- Holds the hose conduit beside a robot's tool flange and turns with it, at up to 210°/s.
- Datum: flange axis, at the rear face of a steel collar round the flange. Distances outward from the axis, and forward to the tool.
- Collar: four M8 threads in its rear face, 93 and 117 mm out, 16 mm to each side. It is 15 mm thick and ends 128 mm out. A 3 mm slit runs outward midway between the threads, and an M8 pinch screw across it closes the collar by about 0.6 mm to grip the flange.
- Conduit clamp: foot 44 × 108 mm, two M8 screws 84 mm apart. The foot's centre belongs 178 mm out and 96 mm forward, facing away from the axis, so that the conduit points to the tool and 35° inward.
- Keep clear: 125 mm round the axis, ahead of the tool face, which is 28 mm forward.
- Weld spatter. One per robot, 1,500 a year.

The arm has to start behind the collar, pass round its end, and come back toward the tool. One strip with two bends does that without a weld, so it is laser-cut from S235 and folded on a brake.

The first leg lies flat on the collar and runs 24 mm past its end before it bends by 45°. A short 50 mm leg leads outward. The second bend, 80°, turns the last leg to 125° in all, which gives the conduit its 35° inward slant. The tip then stands about 145 mm from the axis, outside the clear zone.

The strip is 110 mm wide to support the clamp's 108 mm foot. At 8 mm thick it resists the tug of the hoses, and holds the clamp's M8 threads without nuts. Both bends have a 12 mm inner radius, one and a half times the thickness, which mild steel takes without cracking.

The arm bridges the collar's slit. Its 9 mm holes give each M8 screw 0.5 mm of play each way, so the two sides can close by 1 mm, and the grip needs about 0.6 mm. The pinch screw must be tightened first and the arm's four screws after it: tightened first, they would hold the slit open against the pinch screw, and the arm could slip round the flange.

CAD program (build123d, mm):

```python
"""Hose arm.

x runs outward from the flange axis, and z forward to the tool.
z = 0 is the strip's rear face, 8 mm behind the collar's rear face, which is the brief's datum.
"""

import math
from collections import namedtuple
from build123d import *

LEAD = 0.8
PITCHES = {5: 0.8, 6: 1, 8: 1.25, 10: 1.5, 12: 1.75, 16: 2, 20: 2.5}
CLEAR = {5: 5.5, 6: 6.6, 8: 9, 10: 11, 12: 13.5, 16: 17.5, 20: 22}
REAM_STOCK = 0.3
Seat = namedtuple("Seat", "place d height core boss mouth", defaults=(0, 0, 0))
Flat = namedtuple("Flat", "place length width height walled", defaults=(False,))  # walled: it ends at the foot of a wall
Holes = namedtuple("Holes", "place points d depth kind sink fine", defaults=("drill", (0, 0), 0))


def facing(x_dir, z_dir):
    return lambda x=0, y=0, z=0: Plane((x, y, z), x_dir, z_dir).location


down = facing((1, 0, 0), (0, 0, -1))
front = facing((0, 1, 0), (1, 0, 0))


def oblong(u0, u1, v0, v1, r=0):
    return [(u0, v0, r), (u1, v0, r), (u1, v1, r), (u0, v1, r)]


def corners(points):
    """Start, middle, end and centre of the arc at each corner (u, v, radius) of an outline, anticlockwise."""
    if sum(a[0] * b[1] - a[1] * b[0] for a, b in zip(points, points[1:] + points[:1])) < 0:
        points = points[::-1]
    arcs = []
    for before, (u, v, r), after in zip(points[-1:] + points, points, points[1:] + points[:1]):
        at = Vector(u, v)
        a, b = (Vector(*before[:2]) - at).normalized(), (Vector(*after[:2]) - at).normalized()
        half, inward = math.acos(a.dot(b)) / 2, (a + b).normalized()
        centre = at + inward * (r / math.sin(half))
        arcs.append((at + a * (r / math.tan(half)), centre - inward * r, at + b * (r / math.tan(half)), centre))
    return arcs


def outline(points):
    arcs, edges = corners(points), []
    for (start, middle, end, _), following in zip(arcs, arcs[1:] + arcs[:1]):
        if (end - start).length > 1e-6:
            edges.append(Edge.make_three_point_arc(start, middle, end))
        if (following[0] - end).length > 1e-6:
            edges.append(Edge.make_line(end, following[0]))
    return Face(Wire(edges))


def block(x0, x1, y0, y1, z0, z1):
    return Solid.make_box(x1 - x0, y1 - y0, z1 - z0, Plane((x0, y0, z0)))


def half_section(points):
    """A face in the x-z plane from corners (radius, z), each with its rounding if it has one."""
    return Plane.XZ * outline([(*p, 0)[:3] for p in points])


def spun(points):
    return Solid.revolve(half_section(points), 360, Axis.Z)


def pitch_of(holes):
    return holes.fine or PITCHES.get(holes.d, 0)


def drill_depth(holes):
    return holes.depth + {"tap": 3 * pitch_of(holes), "ream": 0.6, "drill": 0}[holes.kind]


def cutters(table):
    """The room of each seat, flat and hole of a table."""
    out = []
    for cut in table:
        if isinstance(cut, Flat):
            out.append(cut.place * block(-cut.length / 2, cut.length / 2, -cut.width / 2, cut.width / 2, 0, cut.height))
        elif isinstance(cut, Seat):
            r, b, m, h = cut.d / 2, cut.boss / 2, cut.mouth, cut.height
            wall = [(r, 0), (r, m - LEAD), (r + LEAD, m), (r + LEAD, h)] if m and not b else [(r, 0), (r, h)]
            island = [(b - LEAD, h), (b - LEAD, m), (b, m - LEAD), (b, 0)] if m and b else [(b, h), (b, 0)]
            out.append(cut.place * spun(wall + island))
        else:
            r, deep, (sink_d, sunk) = cut.d / 2, drill_depth(cut), cut.sink
            core = r - {"tap": pitch_of(cut), "ream": REAM_STOCK, "drill": 0}[cut.kind] / 2
            mouth = [(0, 0.5), (sink_d / 2, 0.5), (sink_d / 2, -sunk), (r, -sunk)] if sunk else [(0, 0.5), (r, 0.5)]
            sized = [(r, -cut.depth), (core, -cut.depth)] if cut.kind != "drill" else []
            hole = spun(mouth + sized + [(core, -deep), (0, -deep - 0.6 * core)])
            out += [cut.place * Pos(*point) * hole for point in cut.points]
    return out


CONDUIT_BOLTS = [(0, -42), (0, 42)]
Strip = namedtuple("Strip", "thickness width radius start legs holes")
HOSE_ARM_BOLTS = [(x, y) for x in (93, 117) for y in (-16, 16)]
HOSE_ARM = Strip(8, 110, 12, 82, [(70, 45), (50, 80), (90, 0)], HOSE_ARM_BOLTS)


def strip_legs(strip):
    """Where each straight starts, on its underside."""
    legs = [Pos(strip.start, 0, 0)]
    for length, angle in strip.legs[:-1]:
        legs.append(legs[-1] * Pos(length, 0, strip.radius + strip.thickness) * Rot(0, -angle, 0) * Pos(0, 0, -strip.radius - strip.thickness))
    return legs


HOSE_ARM_TAPS = Holes(strip_legs(HOSE_ARM)[-1] * down(45), CONDUIT_BOLTS, 8, 11, "tap")
strip = HOSE_ARM
taps = [HOSE_ARM_TAPS]

cross = front() * outline(oblong(-strip.width / 2, strip.width / 2, 0, strip.thickness))
with BuildPart() as part:
    for leg, (length, angle) in zip(strip_legs(strip), strip.legs):
        extrude(leg * cross, length)
        if angle:
            revolve(leg * Pos(length, 0, 0) * cross, Axis((leg * Pos(length, 0, strip.radius + strip.thickness)).position, (0, -1, 0)), angle)
    if strip.holes:
        add(cutters([Holes(down(), strip.holes, CLEAR[8], strip.thickness + 1), *taps]), mode=Mode.SUBTRACT)

result = part.part
```
